A drawer's bottom is a 4 mm fibreboard sheet, 660 wide and 300 deep between the walls, and it sags under clothes. We want something under its middle, from front to back.

Heights are from the drawer front's lower edge. The sheet's underside is at 27, and nothing may hang below 5. The front panel has a headed bolt for a 15 mm cam (34 reach) at its middle, 16.5 high. The back wall, 15 thick, has a countersunk hole at 18 high for a 4 x 40 screw. The customer locks the front joint from below.

Clothes weigh up to 90 N, and about 56 N of that comes onto this part, spread along it. It is out of sight. Yearly need: 100,000.

Strength hardly decides this one: 56 N spread over 300 mm gives 2,100 N mm, under 1 N/mm2 in the section I end up with. The joints do.

At the rear a screw enters the end, which calls for plywood rather than MDF. At the front a cam needs a bore 12 deep from below. In 18 mm board that leaves 6 mm under the sheet, and the piece reaches from 27 down to 9, clear of the limit.

So it is a plain strip, 300 x 48 x 18, sawn, bored and painted. The 48 mm width leaves 16.5 mm on each side of the 15 mm cam. The bolt's 8 mm bore lies 7.5 above the underside, in line with the bolt in the front. The rear pilot, 2.8 x 27, sits in the middle of the thickness. Being fixed at both ends, the strip also ties the drawer's front to its back.

The part in FreeCAD (millimetres):

```python
"""Bottom support. Its underside is up."""

import FreeCAD as App
import Part
from FreeCAD import Vector

ROOM_L = 300
SUPPORT_W, SUPPORT_T = 48, 18  # under the bottom's middle
CAM_D = 15
CAM_BORE = 12
CAM_AXIS = 7.5
CAM_BACK = 34
EDGE_BORE = 8
PILOT = 2.8
SCREW_DEPTH = 27

# boards lie under z = 0, the face that is worked
support = Part.makeBox(
    ROOM_L, SUPPORT_W, SUPPORT_T, Vector(0, -SUPPORT_W / 2, -SUPPORT_T)
)

# Bores for cams in a board's face, and for their bolts in its edge.
cam = Part.makeCylinder(CAM_D / 2, CAM_BORE, Vector(CAM_BACK, 0, 0), Vector(0, 0, -1))
bolt = Part.makeCylinder(EDGE_BORE / 2, CAM_BACK, Vector(0, 0, -CAM_AXIS), Vector(1, 0, 0))
support = support.cut(cam).cut(bolt)

pilot = Part.makeCylinder(
    PILOT / 2, SCREW_DEPTH, Vector(ROOM_L, 0, -SUPPORT_T / 2), Vector(-1, 0, 0)
)
support = support.cut(pilot)

result = support
Part.show(result)
```
